Coolant drips on the upright gearmotor of a tool changer, and a small roof has to keep it off the terminal housing at the motor's top, which is round and 104 mm in diameter. With x and y level from the motor's axis and heights from its top face, there are M5 threads at (22, 9) and (22, -30) mm, and the cables leave on the +y side, nowhere higher than 16 mm below the top; an upright wall, left as cast, stands 89 mm from the axis in the direction 42° from x toward -y, and from 59 mm outward on that side a beam crosses 17 mm above the motor. The roof carries no load but its own weight, swings with the motor at every tool change, and is made 500 times a year.

A flat sheet would let drops creep round its edge to the housing, so the roof gets a lip along all four sides. Laser cutting and bending in 2 mm DC01 are enough for a part without load, and powder coating keeps rust away.

The roof measures 120 x 118 mm and overhangs the round motor on every side. It sits off centre, from -58 to 62 mm in x and from -58 to 60 mm in y. Even a whole corner toward the wall would reach only 62 × 0.74 + 58 × 0.67 = 85 mm, so at least 4 mm stay free to the 89 mm there. With the roof 4 mm further toward +x, such a corner would have only 1 mm left, which a wall left as cast can take up, and the lip on the -x side would touch the housing.

The two lips along x end 13 mm below the motor's top, 3 mm above the highest cable outlet, so no notches are needed. Were the other two sides open, drops could still creep under the sheet there; at -58 mm they would have only 6 mm to go to the housing. So both have a lip too, by two more bends, ending 8 mm below the motor's top. These are shorter to let the cover in under the beam: held 9 mm up, it slides in sideways, with its upper face 11 mm above the motor and the beam at 17 mm. The corners are cut out 5 mm square to free the bends, and these openings lie 23 mm from the housing. Both 5.5 mm screw holes lie clear of the beam and can be reached from above.

CAD program (build123d, mm):

```python
"""Motor cover. A folded roof over the motor's terminal housing, about the motor's axis; the motor's top face is z = 423."""

from math import atan2, cos, degrees, radians, sin, tan
from build123d import *

def polar(radius, angle, centre=(0, 0)):
    return (centre[0] + radius * cos(radians(angle)), centre[1] + radius * sin(radians(angle)))


def along(origin, angle, u, v):
    """The point u along a direction and v to its left."""
    return polar(v, angle + 90, polar(u, angle, origin))


def heading(a, b):
    return degrees(atan2(b[1] - a[1], b[0] - a[0]))


MOTOR_TOP = 423
CUT = Mode.SUBTRACT


def strip(points, thickness, radius):
    """The section of a bent sheet along its middle line, with that inside radius."""
    turns = [(heading(b, c) - heading(a, b) + 180) % 360 - 180 for a, b, c in zip(points, points[1:], points[2:])]
    with BuildSketch(mode=Mode.PRIVATE) as sketch:
        with BuildLine():
            ends = []
            for side in (1, -1):
                v = side * thickness / 2
                here = along(points[0], heading(*points[:2]), 0, v)
                ends.append(here)
                for a, b, turn in zip(points, points[1:], turns):
                    back, way = (radius + thickness / 2) * tan(radians(abs(turn) / 2)), heading(a, b)
                    start, end = along(b, way, -back, v), along(b, way + turn, back, v)
                    Line(here, start)
                    TangentArc(start, end, tangent=polar(1, way))
                    here = end
                ends.append(along(points[-1], heading(*points[-2:]), 0, v))
                Line(here, ends[-1])
            Line(ends[0], ends[2])
            Line(ends[1], ends[3])
        make_face()
    return sketch.sketch


def slab(sketch, low, high, mode=Mode.ADD, plane=Plane.XY):
    extrude(plane.offset(low) * sketch, amount=high - low, dir=plane.z_dir, mode=mode)


def rounds(places, d, low, high, mode=Mode.ADD, plane=Plane.XY):
    with Locations(*[plane.offset(low).location * Pos(*place) for place in places]):
        Cylinder(d / 2, high - low, align=(Align.CENTER, Align.CENTER, Align.MIN), mode=mode)


def holes(places, d, low, high, plane=Plane.XY):
    rounds(places, d, low, high, CUT, plane)


FRONT = Plane.XZ  # sketch x, z; its offsets run along -y
SIDE = Plane.YZ  # sketch y, z; its offsets run along +x
MOTOR_COVER_X, MOTOR_COVER_Y, MOTOR_COVER_LIP, COVER_SHEET = (-57, 61), (-57, 59), 14, 2  # x and y of the lips' middle lines
MOTOR_COVER_END_LIP = 9  # the lips at both ends in x are shorter, to pass between motor and beam
MOTOR_COVER_CORNER = 4  # the corners are cut out so far inside the middle lines, 1 past the bends
MOTOR_COVER_SCREWS = [(22, 9), (22, -30)]

(left, right), (near, far), top = MOTOR_COVER_X, MOTOR_COVER_Y, MOTOR_TOP + COVER_SHEET / 2
with BuildPart() as cover:
    section = [(near, top - MOTOR_COVER_LIP), (near, top), (far, top), (far, top - MOTOR_COVER_LIP)]
    slab(strip(section, COVER_SHEET, COVER_SHEET), left + MOTOR_COVER_CORNER, right - MOTOR_COVER_CORNER, plane=SIDE)
    end_section = [(left, top - MOTOR_COVER_END_LIP), (left, top), (right, top), (right, top - MOTOR_COVER_END_LIP)]
    slab(strip(end_section, COVER_SHEET, COVER_SHEET), MOTOR_COVER_CORNER - far, -near - MOTOR_COVER_CORNER, plane=FRONT)
    holes(MOTOR_COVER_SCREWS, 5.5, MOTOR_TOP, MOTOR_TOP + COVER_SHEET)

result = cover.part
```
